The front of a floor robot rests on a pair of driven wheels that must swing round endlessly under it; this part holds their axle. Take the axle's centreline and the vertical swivel axis as datum, in mm. The axle is 3 across, and the wheel hubs start 11.8 to each side. A bevel gear 14 across sits on it out to 9.7, and meshes with one on a vertical shaft whose hub ends 9.7 up. Above that the shaft is 4 across. The robot's acetal gearbox plate lies 15 up and presses down with 2.3 N; the wheels pull with up to 0.9 N at the floor, 14 below the axle. A cap closes the part at the axle's height, with 2.5 holes 11.5 ahead and behind. Dust gets in. Make 100,000 a year.

Weight has to pass from a fixed plate to a turning part with little friction. Two curved skids, one ahead and one behind, slide under the plate. Nylon on acetal is a good dry pair, so the part is moulded in PA6.

The skids' mean radius of 13.9 mm lets 2.3 N resist 32 mN m of fore-and-aft tilt. To make the wheels pull with 0.9 N, the bevel gear's teeth push the axle forward too, about 5.5 mm above its centreline, with 0.9 × 14 / 5.5 = 2.3 N. Together that is 3.2 N on the axle's seats, 12.4 mm below the middle of the swivel bearing, and gives 3.2 × 12.4 = 40 mN m. The teeth also push the two gears apart and take 0.6 N off the skids, which then resist only 1.7 × 13.9 = 24 mN m.

So the skids alone keep the carrier level up to about 0.6 N of pull; ordinary cleaning takes 0.3 N. Beyond that it tips about the front skid and its middle sinks, until the roof, 0.3 mm above the hub on the vertical shaft, comes down on the hub's rear edge, 17 mm behind that skid. That is a tilt of 0.3 / 17, or about 1°. The hub takes the other 16 mN m with 16 / 17 = 0.9 N, which is little for nylon.

A boss, bored 4.2 mm for 4.8 mm of length, guides it on the shaft and stops 0.2 mm below the plate, so only the skids carry. The body is a hollow box, a 30 mm circle cut to 23 mm wide, which leaves 0.3 mm to each hub. It ends at the axle's centre with half-round seats, so the axle goes in from below and the mould parts there too. Two bosses take the cap's screws.

CAD program (CadQuery, mm):

```python
"""Carrier. Swivels on the upright shaft. Its two skids carry the robot's front, 2.3 N, under the gearbox plate.

Heights are above the floor, so the axle's centreline lies at z = 14; the swivel axis is z, and y runs fore and aft.
"""

import math
import cadquery as cq

THIN = 1.5  # inner mouldings
DRAFT = 0.7  # walls and bosses
LEAST_DRAFT = 0.55  # screw holes; the shaft's bore has none
PLAY = 0.2  # running fits, on the diameter
SMALL = 2.2  # tapping screws
PILOT = 0.8  # of the screw's diameter
BOSS_D = 4.8
WELL_Z = 29
WHEEL_D = 28
AXLE_Z = WHEEL_D / 2
SHAFT_D = 3
JOURNAL_D = 4
CARRIER_W, CARRIER_D, CARRIER_Z, CAP_SCREW_Y = 23, 30, 25.5, 11.5


def lean(height, angle=DRAFT):
    return height * math.tan(math.radians(angle))


def peg(root, tip, d, draft=DRAFT, at=(0, 0)):
    """A round peg, d across at the root and narrowing towards the tip."""
    h, way = abs(tip - root), math.copysign(1, tip - root)
    cone = cq.Solid.makeCone(d / 2, d / 2 - lean(h, draft), h, cq.Vector(*at, root), cq.Vector(0, 0, way))
    return cq.Workplane(obj=cone)


def block(w, root, tip, draft=DRAFT):
    """A drafted block, w wide at the root and longer than the carrier."""
    return cq.Workplane("XY", origin=(0, 0, root)).rect(w, 2 * CARRIER_D).extrude(tip - root, taper=draft)


CAP_SCREWS = [(0, -CAP_SCREW_Y), (0, CAP_SCREW_Y)]

axle_seat = (
    cq.Workplane("YZ", origin=(0, 0, AXLE_Z))
    .circle((SHAFT_D + PLAY) / 2)
    .extrude((CARRIER_W + 2) / 2, both=True)
)

carrier_room = peg(AXLE_Z, CARRIER_Z - THIN, CARRIER_D - 2 * THIN).intersect(
    block(CARRIER_W - 2 * THIN, AXLE_Z, CARRIER_Z - THIN)
)

skids = (
    peg(CARRIER_Z, WELL_Z, CARRIER_D - 0.6)
    .cut(peg(WELL_Z, CARRIER_Z, CARRIER_D - 0.6 - 2 * THIN))
    .intersect(block(CARRIER_W - 2, CARRIER_Z, WELL_Z, 10))
)

carrier = (
    peg(AXLE_Z, CARRIER_Z, CARRIER_D)
    .intersect(block(CARRIER_W, AXLE_Z, CARRIER_Z))
    .union(skids)
    .union(peg(CARRIER_Z, WELL_Z - PLAY, JOURNAL_D + 2 * THIN))
    .cut(carrier_room)
    .cut(axle_seat)
)

# Screw bosses, narrowing downwards
boss_outline = cq.Sketch().rect(BOSS_D + 0.2, BOSS_D + 0.6).vertices().fillet(0.5)
for _, y in CAP_SCREWS:
    underside = cq.Plane((0, y + math.copysign(0.2, y), CARRIER_Z - 1), (1, 0, 0), (0, 0, -1))
    boss = cq.Workplane(underside).placeSketch(boss_outline).extrude(CARRIER_Z - 1 - AXLE_Z, taper=DRAFT)
    carrier = carrier.union(boss)

# The shaft's bore, with a lead-in
bore = (
    cq.Workplane("XY", origin=(0, 0, CARRIER_Z - THIN))
    .circle((JOURNAL_D + PLAY) / 2)
    .extrude(WELL_Z - CARRIER_Z + THIN)
)
carrier = carrier.cut(bore).cut(peg(CARRIER_Z - THIN, CARRIER_Z - THIN + 0.4, JOURNAL_D + PLAY + 0.6, 45))

# Pilot holes, with lead-ins
for place in CAP_SCREWS:
    carrier = carrier.cut(peg(AXLE_Z, CARRIER_Z - THIN, PILOT * SMALL, LEAST_DRAFT, place))
    carrier = carrier.cut(peg(AXLE_Z, AXLE_Z + 0.3, PILOT * SMALL + 0.5, 45, place))

result = carrier
```
